We need 150 a year of the piece that holds a sorting bin's tray and swings with it 60 degrees each way about a level axis, straddling a fixed hood 83 mm wide and 30.5 mm in radius about that axis. From the axis and the hood's middle: the tray sits 47 mm up on two M4 studs, 31 mm to front and rear; on the left a flanged 16 mm bearing bears outward at 46.9 mm, a fixed 14 mm buffer 21 mm above the axis (42 to 48 mm out) must stop the swing at 64 degrees, and a guard takes two M3 screws 24 mm to front and rear, 10 mm below the axis; on the right a 14.97 mm shaft enters, with a 38 mm flange on four M3 studs on a 28 mm circle, also seated at 46.9 mm. A dropped item puts about 375 N on the tray 162 mm to one side, and drink gets spilled.

Support on both sides of the hood calls for a U. One 4 mm blank of 5052-H32, laser cut and folded, gives it, and keeps the swinging mass low. The sides stand 42.9 mm from the middle, 1.4 mm off the hood, and the floor is 80 mm wide under the tray. The left bearing's spacer reaches 43 mm out, 0.1 mm past the side's inner face, so the piece is lowered over the hood 0.5 mm to the left and then slid home.

The left side is rounded to 33 mm, to hold the bearing and a curved slot. The slot is 15.6 mm wide, 0.8 mm clear of the buffer all round, and its ends meet the buffer at 64 degrees, so no separate stop is needed. The right side needs only 22 mm for the flange; being shorter, it is folded first.

Folding can't align two bores, so the 15.99 mm bearing seat and the 15 mm shaft hole are reamed in line afterwards. The sheet's thickness comes from the dropped item: I estimate that it would put up to 220 MPa on a 3 mm floor against a yield of 193, which is 14% over, and the floor would stay bent. At 4 mm, folded to a 4 mm inside radius, the stress is 220 × (3/4)², or about 124 MPa, 36% under the yield. That is an estimate, and it must be tested. The piece is anodised black.

CAD program (FreeCAD, mm):

```python
"""Cradle. A U that straddles the hood and carries the tray. It is built on its back, with the tray's seat at z = 0."""

import math
import FreeCAD as App
import Part
from FreeCAD import Vector

PLATE = 4  # sheet thickness; a floor of 3 would yield under a dropped item
CLEAR = {2: 2.4, 2.2: 2.5, 2.5: 2.9, 2.9: 3.2, 3: 3.4, 4: 4.5, 5: 5.5, 6: 6.6}  # clearance hole by screw
TILT_RANGE = 60
TILT_OVERRUN = 4
YOKE_GAP = 68
YOKE_T = 4
YOKE_OUT = YOKE_GAP / 2 + YOKE_T
TILT_BEARING, TILT_SEAT = (8, 16, 5), 15.99  # F688 and its N7 seat
DRIVE_BEARING = (15, 24, 5)
FLANGE_W = 1.1
PIVOT_SPACER = (10, 5)
BUFFER_R = 21
BUFFER_D = 14
BUFFER_PLAY = 0.8
STOP_COVER_SCREWS = [(side * 24, 10) for side in (-1, 1)]  # from the tilt axis, away from the tray
CRADLE_IN = YOKE_OUT + PIVOT_SPACER[1] + TILT_BEARING[2] - FLANGE_W - PLATE  # inside its cheeks
CRADLE_OUT = CRADLE_IN + PLATE
CRADLE_W, CRADLE_BEND, CHEEK_R, CHEEK_LAND = 80, 8, (33, 22), 8  # outside radius of its bends; idle and driven cheek
STUB_CIRCLE = 28
TRAY_UP = 47  # from the tilt axis to the tray
TRAY_STUD_Y = 31


def polar(radius, angle):
    return radius * math.cos(math.radians(angle)), radius * math.sin(math.radians(angle))


def bolt_circle(diameter):
    return [polar(diameter / 2, 45 + 90 * k) for k in range(4)]


def drill(shape, places, way, diameter, depth):
    """A hole from each place, against the way its surface faces."""
    return shape.cut([Part.makeCylinder(diameter / 2, depth, place, -way) for place in places])


def arc(radius, start, end, center=(0, 0)):
    """An arc in the YZ plane between two angles."""
    points = [polar(radius, angle) for angle in (start, (start + end) / 2, end)]
    return Part.Arc(*[Vector(0, center[0] + y, center[1] + z) for y, z in points]).toShape()


def sector(inner, outer, start, end):
    """A part of a ring between two angles, with round ends beyond them."""
    middle, cap = (inner + outer) / 2, (outer - inner) / 2
    return Part.Face(Part.Wire([
        arc(outer, start, end),
        arc(cap, end, end + 180, polar(middle, end)),
        arc(inner, end, start),
        arc(cap, start + 180, start + 360, polar(middle, start)),
    ]))


def u_section(half, thickness, bend):
    """The floor and both bends of a U whose cheeks stand half to each side; bend is the outside radius."""
    out, flat, inner = half + thickness, half + thickness - bend, bend - thickness
    c = math.cos(math.radians(45))

    def at(x, z):
        return Vector(x, 0, z)

    return Part.Face(Part.Wire([
        Part.Arc(at(-out, bend), at(-flat - bend * c, bend - bend * c), at(-flat, 0)).toShape(),
        Part.LineSegment(at(-flat, 0), at(flat, 0)).toShape(),
        Part.Arc(at(flat, 0), at(flat + bend * c, bend - bend * c), at(out, bend)).toShape(),
        Part.LineSegment(at(out, bend), at(half, bend)).toShape(),
        Part.Arc(at(half, bend), at(flat + inner * c, bend - inner * c), at(flat, thickness)).toShape(),
        Part.LineSegment(at(flat, thickness), at(-flat, thickness)).toShape(),
        Part.Arc(at(-flat, thickness), at(-flat - inner * c, bend - inner * c), at(-half, bend)).toShape(),
        Part.LineSegment(at(-half, bend), at(-out, bend)).toShape(),
    ]))


def cradle_cheek(side):
    """About the tilt axis, with z away from the tray. The ends of the idle cheek's slot are the tilt stops."""
    driven = side > 0
    root = CRADLE_BEND - TRAY_UP
    knee, radius = (CRADLE_W / 2, root + CHEEK_LAND), CHEEK_R[driven]
    touch = math.degrees(math.atan2(knee[1], knee[0]) + math.acos(radius / math.hypot(*knee)))
    swing = TILT_RANGE + TILT_OVERRUN - math.degrees(BUFFER_PLAY / BUFFER_R)
    corners = [polar(radius, 180 - touch), (-knee[0], knee[1]), (-knee[0], root), (knee[0], root), knee, polar(radius, touch)]
    outline = Part.makePolygon([Vector(0, y, z) for y, z in corners])
    thickness = Vector(side * PLATE, 0, 0)
    cheek = Part.Face(Part.Wire(outline.Edges + [arc(radius, touch, 180 - touch)])).extrude(thickness)
    if not driven:
        slot = sector(BUFFER_R - BUFFER_D / 2 - BUFFER_PLAY, BUFFER_R + BUFFER_D / 2 + BUFFER_PLAY, -90 - swing, -90 + swing)
        cheek = cheek.cut(slot.extrude(thickness))
    return cheek.translated(Vector(side * CRADLE_IN, 0, TRAY_UP))


CRADLE_SEAT, CRADLE_PILOT = (Vector(side * CRADLE_OUT, 0, TRAY_UP) for side in (-1, 1))
CRADLE_STUDS = [CRADLE_PILOT + Vector(0, y, z) for y, z in bolt_circle(STUB_CIRCLE)]
CRADLE_COVER_SCREWS = [CRADLE_SEAT + Vector(0, y, z) for y, z in STOP_COVER_SCREWS]

part = u_section(CRADLE_IN, PLATE, CRADLE_BEND).extrude(Vector(0, CRADLE_W, 0))
part.translate(Vector(0, -CRADLE_W / 2, 0))
part = part.multiFuse([cradle_cheek(side) for side in (-1, 1)]).removeSplitter()
part = drill(part, [CRADLE_SEAT], Vector(-1, 0, 0), TILT_SEAT, PLATE)
part = drill(part, [CRADLE_PILOT], Vector(1, 0, 0), DRIVE_BEARING[0], PLATE)
part = drill(part, CRADLE_STUDS, Vector(1, 0, 0), 3, PLATE)
part = drill(part, CRADLE_COVER_SCREWS, Vector(-1, 0, 0), 3, PLATE)
part = drill(part, [Vector(0, side * TRAY_STUD_Y, PLATE) for side in (-1, 1)], Vector(0, 0, 1), CLEAR[4], PLATE)

result = part
Part.show(result)
```
